Outside the right wall of a tracked mower, inside the loop of its rubber track, this part carries the outer ends of three 20 mm wheel axles; 400 a year are needed, for mud and wet grass. Measured out from the wall's outer face, rearward (y) from the middle axle and up (z) from the ground, the axles lie at z 100 and y -350, 0 and 383, and their spacers end at 164.5 mm; the front one slides 26 mm forward and 40 back, and its tensioner pushes on a 6 mm bracket at y -249 with 1.7 kN. A sprocket pedestal 55 mm deep stands on the part at z 179 from y 44 to 324, a stiffening box fits below from y 89 to 299, the track's guide teeth run 95 mm out, 57 mm wide and 20 deep, close over both ends, the wheels are 144 mm across and turn from 32 to 158 mm out, and a bump puts up to 3.2 kN on one wheel.

Two faces are needed: an upright one for the axles and a level one for the pedestal. One 3 mm S235 sheet gives both with a single bend. It is laser-cut, and two 30 mm tabs place it in the wall for welding.

The upright cheek has 20.3 mm holes for the fixed axles and a slot 86 x 20.5 mm for the sliding one. The fixed axles end up to 0.8 mm inside the sheet's outer face, so that their bolts clamp the spacers, and have 1 mm chamfers, so only 3 - 0.8 - 1 = 1.2 mm of the sheet is sure to bear. If one hole took the whole 3.2 kN, the bearing pressure would be 3,200 / (20 x 1.2) = 133 MPa, below the 235 MPa at which S235 yields, so the sheet needs no bosses.

The level top is notched 70 mm wide at both ends, 32 mm deep in front and 10 behind, where the guide teeth come down to the wheels. Slots take the tabs of the stiffening box and of the tensioner's bracket. The pedestal closes off a well against the wall, so a 12 mm drain lies near each end of it.

The model, in build123d:

```python
"""Right beam. x = 0 is the mower's middle: the right wall's outer face lies at x = -335, the middle axle at y = 11, the ground at z = 0."""

import math
from build123d import *

SIDES = (1, -1)  # left, right
HALF = 335  # outer face of the side walls
WALL_T = 3
INNER = HALF - WALL_T
TAB, TAB_PLAY = 30, 0.2  # welded sheets find their places by tabs in slots
BEAM_TABS = (-170, 200)
SHORT_TAB = 16
TRACK_X = 430
BAND = 12
TREAD = 16
WHEEL_R = 72
WHEEL_Z = WHEEL_R + BAND + TREAD
WHEEL_YS = (-339, 11, 394)
AXLE_D = 20
BEAM_X, BEAM_TOP, BEAM_LOW = 503, 179, 60
BOX_Y = 205
BOX_LONG = 210
BOX_T = 2
BOX_TAB_X = 361
IDLER_TRAVEL, IDLER_RESERVE = 40, 26  # back from where the track is taut, and the slot's room ahead for a track that has stretched
IDLER_PLAY = 0.5
BRACKET_Y, BRACKET_T = -238, 6
PEDESTAL_Y0 = 55
PEDESTAL_Y1 = 335
DRAIN_D, DRAIN_IN = 12, 14  # at both ends of the well behind each pedestal, ahead of and behind the beam box


def tan(degrees):
    return math.tan(math.radians(degrees))


DOWN = (0, 0, -1)
SIDE = Plane.YZ  # (y, z), toward +x
FOOTED = (Align.CENTER, Align.CENTER, Align.MIN)


def outline(points):
    """A closed sketch through (u, v), or (u, v, corner radius)."""
    with BuildSketch() as sketch:
        Polygon(*[p[:2] for p in points], align=None)
        for u, v, radius in [p for p in points if len(p) == 3]:
            fillet(sketch.vertices().sort_by_distance((u, v, 0))[0], radius)
    return sketch.face()


def box_outline(u0, v0, u1, v1, radius=0):
    return [(u, v, radius) if radius else (u, v) for u, v in ((u0, v0), (u1, v0), (u1, v1), (u0, v1))]


def plate(plane, points, thickness, mode=Mode.ADD):
    extrude(plane * outline(points), amount=thickness, dir=plane.z_dir, mode=mode)


def pegs(plane, points, diameter, height, mode=Mode.ADD):
    with Locations(*[plane.location * Pos(*p) for p in points]):
        Cylinder(diameter / 2, height, align=FOOTED, mode=mode)


def holes(plane, points, diameter, depth):
    pegs(plane, points, diameter, depth, Mode.SUBTRACT)


def slots(plane, points, long, wide, depth):
    """For tabs that are so long in u and so wide in v."""
    with Locations(*[plane.location * Pos(*p) for p in points]):
        Box(long + TAB_PLAY, wide + TAB_PLAY, depth, align=FOOTED, mode=Mode.SUBTRACT)


def setback(thickness, angle=90):
    """From a bend's sharp outer corner to where it begins; the inside radius is one thickness."""
    return 2 * thickness * tan(abs(angle) / 2)


def fold(plane, a, b, angle, thickness, radius=0):
    """Bends the sheet that lies on the plane at its edge from a to b, which has the sheet on its right; a positive angle folds toward the
    plane's normal. Gives the plane of the flange: u along the edge from a, v away from the bend."""
    start, end, up = plane.from_local_coords(a), plane.from_local_coords(b), plane.z_dir * thickness
    along = (end - start).normalized()
    inside = plane.z_dir * (radius or thickness)
    hinge = Axis(start + (up + inside if angle > 0 else -inside), along if angle > 0 else -along)
    revolve(Face(Wire.make_polygon([start, end, end + up, start + up])), hinge, abs(angle))
    turn = Axis((0, 0, 0), hinge.direction)
    return Plane(hinge.position + (start - hinge.position).rotate(turn, abs(angle)), along, plane.z_dir.rotate(turn, abs(angle)))


def on_leaf(leaf, *points):
    """Points of the piece as (u, v) on a flange, with their corner radii."""
    return [(*tuple(leaf.to_local_coords(Vector(p[:3])))[:2], *p[3:]) for p in points]


def roof(z):
    """(-x, y), looking down from that height."""
    return Plane((0, 0, z), (-1, 0, 0), DOWN)


def idler_slot():
    with BuildSketch() as slot:
        with Locations((WHEEL_YS[0] + (IDLER_TRAVEL - IDLER_RESERVE) / 2, WHEEL_Z)):
            RectangleRounded(IDLER_TRAVEL + IDLER_RESERVE + AXLE_D, AXLE_D + IDLER_PLAY, 4)
    return slot.face()


def make_left_beam():
    front, rear, edge, top = -307, WHEEL_YS[2], BEAM_X - setback(WALL_T), roof(BEAM_TOP)
    with BuildPart() as beam:
        plate(top, box_outline(-edge, front, -HALF, rear), WALL_T)
        for y in BEAM_TABS:
            plate(top, box_outline(-HALF, y - TAB / 2, -INNER, y + TAB / 2), WALL_T)
        slots(top, [(-BOX_TAB_X, BOX_Y + s * (BOX_LONG - BOX_T) / 2) for s in SIDES], TAB, BOX_T, WALL_T)
        holes(top, [(-BOX_TAB_X, y) for y in (PEDESTAL_Y0 + DRAIN_IN, PEDESTAL_Y1 - DRAIN_IN)], DRAIN_D, WALL_T)  # drains
        for y, deep in ((front, 32), (rear, 10)):  # room for the track's guide teeth
            plate(top, box_outline(-TRACK_X - 35, y - deep, -TRACK_X + 35, y + deep, 6), WALL_T, Mode.SUBTRACT)
        cheek = fold(top, (-edge, front), (-edge, rear), 90, WALL_T)
        high = BEAM_TOP - setback(WALL_T)
        shape = [(front, high), (rear, high), (463, 122, 45), (457, BEAM_LOW, 28), (-389, BEAM_LOW, 25), (-397, 116, 35)]
        plate(cheek, on_leaf(cheek, *[(BEAM_X, *p) for p in shape]), WALL_T)
        extrude(SIDE.offset(BEAM_X - WALL_T) * idler_slot(), amount=WALL_T, mode=Mode.SUBTRACT)
        holes(SIDE.offset(BEAM_X - WALL_T), [(y, WHEEL_Z) for y in WHEEL_YS[1:]], AXLE_D + 0.3, WALL_T)
        slots(SIDE.offset(BEAM_X - WALL_T), [(BRACKET_Y + BRACKET_T / 2, WHEEL_Z)], BRACKET_T, SHORT_TAB, WALL_T)
    return beam.part


piece = make_left_beam()

with BuildPart() as other:
    add(mirror(piece, Plane.YZ, mode=Mode.PRIVATE))

result = other.part
```
